Twenty magnets are glued into the drum of a motor whose rotor runs outside its stator. This part spaces them evenly while the glue sets, fixes their angle to the drum, and stays in.

- Drum: bore 250, opening at its lower end into a seat of 256. The step between them is the datum.
- A notch in the seat, 6 wide with a fully round end, reaches out to radius 131, midway between two magnets.
- Magnets: 34 wide, backs at radius 124.95, flat faces 121 from the axis. Their lower ends stand 2 below the step.
- The stator inside is 241 in diameter. A fixed lip, 244 to 254, ends 4 below the step.
- The part mustn't lead the field from one magnet to the next.
- It turns at up to 140 rpm and carries no torque. 1,500 a year.

A flat ring with twenty pockets does the job, laser cut from 2 mm aluminium 5052, which carries no flux. At that thickness it holds the last 2 mm of each magnet and stays 2 clear of the lip.

The pockets are 34.2 wide, so a magnet can stand 0.1 off its place either way. Between them are teeth about 4 to 5 wide. The outside is 255.8, for the seat of 256, and a rim of 2.8 behind the pockets joins the teeth. The bore of 245 leaves 2 to the stator.

One tab, 5.9 wide, stands in line with a tooth and reaches to radius 130.8. Its flanks have 0.1 of play in the notch, and set the angle of the whole ring of magnets. It is glued in with them, and needs no fastener.

CAD program (FreeCAD, mm):

```python
"""Magnet comb. Its pockets space the magnets while they are glued, and its tab clocks them to the drum.
Z = 0 is its lower face; the upper one, at Z = 2, lies against the drum's step."""

import math
import FreeCAD as App
import Part
from FreeCAD import Vector

SLIP = 0.1  # play of a slip or bonded fit
FREE = 0.4  # play where a piece is located by something else
DRUM_BORE = 250
SKIRT_BORE = 256
COMB_KEY_W, COMB_KEY_TO = 6, 131  # the notch that clocks the comb
POLES = 20
MAGNET_W = 34  # with a flat face this width cancels the cogging, to 0.3 N m at 0.2 either way
COMB_T, COMB_BORE, COMB_PLAY = 2, 245, 0.2
COMB_KEY_ANGLE = 180 / POLES  # between the first two magnets

# a magnet's pocket, open to the bore
r = (DRUM_BORE + COMB_PLAY) / 2
w = (MAGNET_W + COMB_PLAY) / 2
x_in = COMB_BORE / 2 - 5
x_out = math.sqrt(r**2 - w**2)
a, b = Vector(x_out, -w, 0), Vector(x_out, w, 0)
floor = Part.Arc(a, Vector(r, 0, 0), b).toShape()
sides = Part.makePolygon([b, Vector(x_in, w, 0), Vector(x_in, -w, 0), a])
pocket = Part.Face(Part.Wire([floor, sides])).extrude(Vector(0, 0, COMB_T))

# the disc with its tab: only the tab's round end stands out of the rim
rim_r = (SKIRT_BORE - COMB_PLAY) / 2
tab_r = (COMB_KEY_W - SLIP) / 2
tab_tip = COMB_KEY_TO - COMB_KEY_W + (2 * COMB_KEY_W - FREE) / 2
tab_x = tab_tip - tab_r
x = (rim_r**2 - tab_r**2 + tab_x**2) / (2 * tab_x)  # where the round end meets the rim
y = math.sqrt(rim_r**2 - x**2)
a, b = Vector(x, -y, 0), Vector(x, y, 0)
tab = Part.Arc(a, Vector(tab_tip, 0, 0), b).toShape()
rim = Part.Arc(b, Vector(-rim_r, 0, 0), a).toShape()
comb = Part.Face(Part.Wire([tab, rim])).extrude(Vector(0, 0, COMB_T))
comb = comb.rotated(Vector(0, 0, 0), Vector(0, 0, 1), COMB_KEY_ANGLE)

comb = comb.cut(Part.makeCylinder(COMB_BORE / 2, COMB_T))
comb = comb.cut([pocket.rotated(Vector(0, 0, 0), Vector(0, 0, 1), i * 360 / POLES) for i in range(POLES)])

result = comb
Part.show(result)
```
